A 9 g hobby servo turns the head of a classroom robot. Design the plate at the top of the neck from which that servo hangs, output upward. Its case is 22.8 x 12.2 mm and passes up into the plate. Its ears are 2.5 mm thick and stay 1 mm below, with 2 mm holes 27.8 mm apart along y.

With the case's centre as datum and y to the rear, two neck walls stand at x = ±15 mm. Their top edges have 5 mm gaps at y = 5 and 15, and the walls' corners are cut away at y = -5. A front plate at y = -20 has top teeth at x = ±5. All are 4.9 mm thick and end flush with the new plate's top.

A 10 N sideways pull on the head, 80 mm above, is resisted here and at a second support 20 mm lower, which puts 50 N on this plate. 1,000 are wanted yearly, for repeated building by hand.

The three neighbours set a grid of 10 mm, so the plate has three teeth by four, 34.9 x 44.9 mm, and locks the tops of the neck's walls together. It is routed from solid PVC, 4.9 mm thick.

The window is 12.7 x 23.3 mm, which gives the case 0.25 mm all round. Its corners have round reliefs, since a cutter can't leave them square and the case's corners are nearly sharp. No grid holes are cut, which keeps the rails beside the window whole. At the reliefs they are 5.1 mm wide: 50 N spread over a 23 mm span gives about 50 x 23.3 / 8 / 21.2 = 7 MPa, far below what PVC bears.

Two M2 threads, 27.8 mm apart, are tapped straight into the plate, so a pupil has no nuts to hold inside the neck. An 8 mm screw through ear and spacer leaves 4.5 mm in the thread. The land between thread and window is only about 1.2 mm, so these screws want a light hand.

The part in build123d (millimetres):

```python
"""Servo shelf. The neck's top, from which the servo hangs."""

import functools
from build123d import *

CELL = 5  # sheet as sold, tooth, notch and hole
PITCH = 2 * CELL
THICK = 4.9  # toothed plates are skimmed, so that no fit hangs on the sheet's +-0.2
GRIP = 0.02  # a bead's crest stands so far proud of its cell
BEAD_R, BEAD_H = 0.8, 0.1  # across each flank of a tooth
LEAD_IN = 0.3  # chamfer at a tooth's tip
SLOT = CELL - 2 * GRIP  # a notch or hole, from crest to crest
NOTCH_W = SLOT + 2 * BEAD_H
RELIEF_R = 1.2  # the cutter's round relief in inner corners
RELIEF_IN = 0.65  # its centre, from both sides of the corner
SERVO_THREAD = 2
SERVO_L, SERVO_W = 22.8, 12.2
SERVO_HOLES = 27.8
SERVO_PLAY = 0.5  # in its windows
UNDERSIDE = Plane.XY.offset(-THICK / 2)


@functools.cache
def cutout(w, h, inset_x=RELIEF_IN, inset_y=RELIEF_IN):
    """A rectangular opening with a round relief in each corner."""
    with BuildSketch() as sketch:
        Rectangle(w, h)
        with GridLocations(w - 2 * inset_x, h - 2 * inset_y, 2, 2):
            Circle(RELIEF_R)
    return sketch.sketch


@functools.cache
def lattice_hole():
    """Four round reliefs, and between them four rounded crests that take a tooth either way round."""
    relief = Vector(SLOT / 2 - RELIEF_IN, SLOT / 2 - RELIEF_IN)
    crest_r = (RELIEF_IN ** 2 + relief.Y ** 2 - RELIEF_R ** 2) / (2 * (RELIEF_R - RELIEF_IN))
    blend = relief + (Vector(SLOT / 2 + crest_r, 0) - relief).normalized() * RELIEF_R
    quarter = [Vector(blend.X, -blend.Y), Vector(SLOT / 2, 0), blend, relief + relief.normalized() * RELIEF_R]
    points = [p.rotate(Axis.Z, turn) for turn in range(0, 360, 90) for p in quarter]
    with BuildSketch() as sketch:
        with BuildLine():
            for n in range(0, len(points), 2):
                ThreePointArc(points[n], points[n + 1], points[(n + 2) % len(points)])
        make_face()
    return sketch.sketch


@functools.cache
def notch(deep=SLOT, corner=False):
    """The room between two teeth, or at a plate's corner, about the line of their tips. Each flank has a bead and a lead-in."""
    w, h = (THICK + NOTCH_W, THICK + NOTCH_W) if corner else (NOTCH_W, THICK + deep)
    room = cutout(w, h, RELIEF_IN + BEAD_H, RELIEF_IN + BEAD_H * corner)
    with BuildSketch() as sketch:
        add(room)
        with PolarLocations(w / 2, 4 if corner else 2):
            RegularPolygon(LEAD_IN, 4)
            with Locations(*[(BEAD_R - BEAD_H, side * THICK / 2) for side in (-1, 1)]):
                Circle(BEAD_R, mode=Mode.SUBTRACT)
    return sketch.sketch


def lattice(nx, ny, hole=lambda x, y: True):
    """A plate of nx by ny teeth, with a hole at each place of its grid that hole() allows."""
    w, h = nx * PITCH + THICK, ny * PITCH + THICK
    xs, ys = ([(n - (teeth - 2) / 2) * PITCH for n in range(teeth - 1)] for teeth in (nx, ny))
    notches = [Location((x, side * h / 2)) for x in xs for side in (-1, 1)] + [Location((side * w / 2, y), 90) for y in ys for side in (-1, 1)]
    holes = [(x, y) for x in xs for y in ys if hole(x, y)]
    corner, gap, square = notch(corner=True), notch(), lattice_hole()
    with BuildSketch() as sketch:
        Rectangle(w, h)
        with GridLocations(w, h, 2, 2):
            add(corner, mode=Mode.SUBTRACT)
        with Locations(*notches):
            add(gap, mode=Mode.SUBTRACT)
        if holes:
            with Locations(*holes):
                add(square, mode=Mode.SUBTRACT)
    return sketch.sketch


def no_holes(x, y):
    return False


def servo_window():
    return cutout(SERVO_W + SERVO_PLAY, SERVO_L + SERVO_PLAY)


outline, window = lattice(3, 4, no_holes), servo_window()
with BuildPart() as plate:
    with BuildSketch(UNDERSIDE):
        add(outline)
        add(window, mode=Mode.SUBTRACT)
        with GridLocations(0, SERVO_HOLES, 1, 2):
            Circle(SERVO_THREAD / 2, mode=Mode.SUBTRACT)
    extrude(amount=THICK)

result = plate.part
```
